At each corner of a pool robot the end of a roller axle needs covering, by a piece that also rubs first along the pool wall. The robot holds about 20 kg with its water and moves at 0.25 m/s.

Take the axle as datum, with distances toward the robot's end and upward. A side plate's outer face has two sockets of 6.8 mm bore, standing 6 mm high, with 3.4 mm through holes, at -13, +18.5 mm and at +15, -4.5 mm. Its rim stands 3 mm proud of that face. The cover round it has an opening with rounded corners near (-25, -19), (-25, 46), (18, 31), (34, 3) and (29, -19), and its skin is about 13 mm out from the plate, 19 mm at its widest. The carton allows 54 mm. The opening has no lower edge: the cover ends 13 mm below the axle, and toward the robot's end already 14 mm above it. No screws should show. Make 20,000 a year of this hand; the mirrored hand has its own tool.

The knock is small, at most 20 kg x (0.25 m/s)² / 2 = 0.6 J, but it lands on the same spot for years. So the cap stands 26 mm out from the plate, 7 mm beyond the cover's widest point, and its outer edge is rounded at 9 mm to slide along a wall.

It is a hollow ASA shell, 2.5 mm thick, which stands the sun and can be replaced when scuffed. At the rim its outline leaves 0.3 mm to the cover's opening; its sides lean in by 2°, so the gap is about 0.6 mm at the cover's skin.

Two posts run from the shell's inside down into the plate's sockets. The sockets take the sideways load, so the screws only hold the cap on, and one of them the axle's bushing too. These are driven from behind the plate into 2.5 mm pilots, which keeps the outside clean; the price is that the plate must come off to change a cap. The posts grow thicker toward the shell, so everything draws one way from a two-plate mould that parts at the rim.

CAD program (build123d, mm):

```python
"""Corner cap, drawn at its place on the robot: X points outward, Y toward the robot's end and Z up.

The axle lies at Y = 168, Z = 52.5, and the side plate's outer face at X = 211.
"""

import functools
import math
from build123d import *

WALL, THIN, DRAFT = 3, 2.5, 0.75
PILOT = 0.8  # of a thread-forming screw's diameter
CAP_IN, CAP_OUT, CAP_R = 214, 237, 9
CAP_BOSSES, CAP_BOSS_D = [(155, 71), (183, 48)], 6.6  # screwed from inside the side plate
PLATE_X = 208


def across(x):
    """Sketch plane at x, with Y to the right and Z up."""
    return Plane.YZ.offset(x)


def outline(*points, grow=0):
    """A closed outline. (u, v, r) is a corner with its radius; (u, v) is a point that the arc between two corners passes."""
    edges, count = [], len(points)
    if sum(p[0] * q[1] - q[0] * p[1] for p, q in zip(points, points[1:] + points[:1])) < 0:
        points = points[::-1]
    for k, p in enumerate(points):
        a, b = points[(k + 1) % count], points[(k + 2) % count]
        if len(p) == 3:
            edges.append(Edge.make_line(p[:2], a[:2]) if len(a) == 3 else Edge.make_three_point_arc(p[:2], a, b[:2]))
    face = Face(Wire(edges))
    for u, v, r in (p for p in points if len(p) == 3 and p[2]):
        face = face.fillet_2d(r, [min(face.vertices(), key=lambda c: math.dist((c.X, c.Y), (u, v)))])
    if grow:
        grown = face.outer_wire().offset_2d(grow, kind=Kind.INTERSECTION).edges()
        face = Face(Wire([e if e.geom_type in (GeomType.LINE, GeomType.CIRCLE) else Edge.make_three_point_arc(e @ 0, e @ 0.5, e @ 1) for e in grown]))
    return face if Plane(face).z_dir.Z > 0 else -face


def lean(height, draft=DRAFT):
    return height * math.tan(math.radians(draft))


def peg(at, way, length, d, draft=DRAFT):
    """A boss, pin or hole that is d across at its start and narrows by its draft."""
    plane = Plane(at, z_dir=way)
    return Solid.make_cone(d / 2, d / 2 - lean(length, draft), length, plane) if draft else Solid.make_cylinder(d / 2, length, plane)


X = Vector(1, 0, 0)


def cap_plan(grow=0):
    return outline((143, 33, 22), (143, 99, 19), (186, 84, 34), (202, 56, 20), (197, 33, 19), grow=grow)


@functools.cache
def cap_body(inset):
    with BuildPart() as part:
        extrude(across(CAP_IN - inset) * cap_plan(-inset), CAP_OUT - CAP_IN, taper=2)
        fillet(part.faces().sort_by(Axis.X)[-1].edges(), CAP_R - inset)
    return part.part


@functools.cache
def make_cap():
    with BuildPart() as part:
        add(cap_body(0))
        add(cap_body(THIN), mode=Mode.SUBTRACT)
        foot = PLATE_X + WALL
        for y, z in CAP_BOSSES:
            add(peg((foot, y, z), X, CAP_OUT - foot - 1.5, CAP_BOSS_D, -0.55))
            add(peg((foot, y, z), X, CAP_OUT - foot - WALL, 3 * PILOT + 0.1, 0.55), mode=Mode.SUBTRACT)
    return part.part


result = make_cap()
```
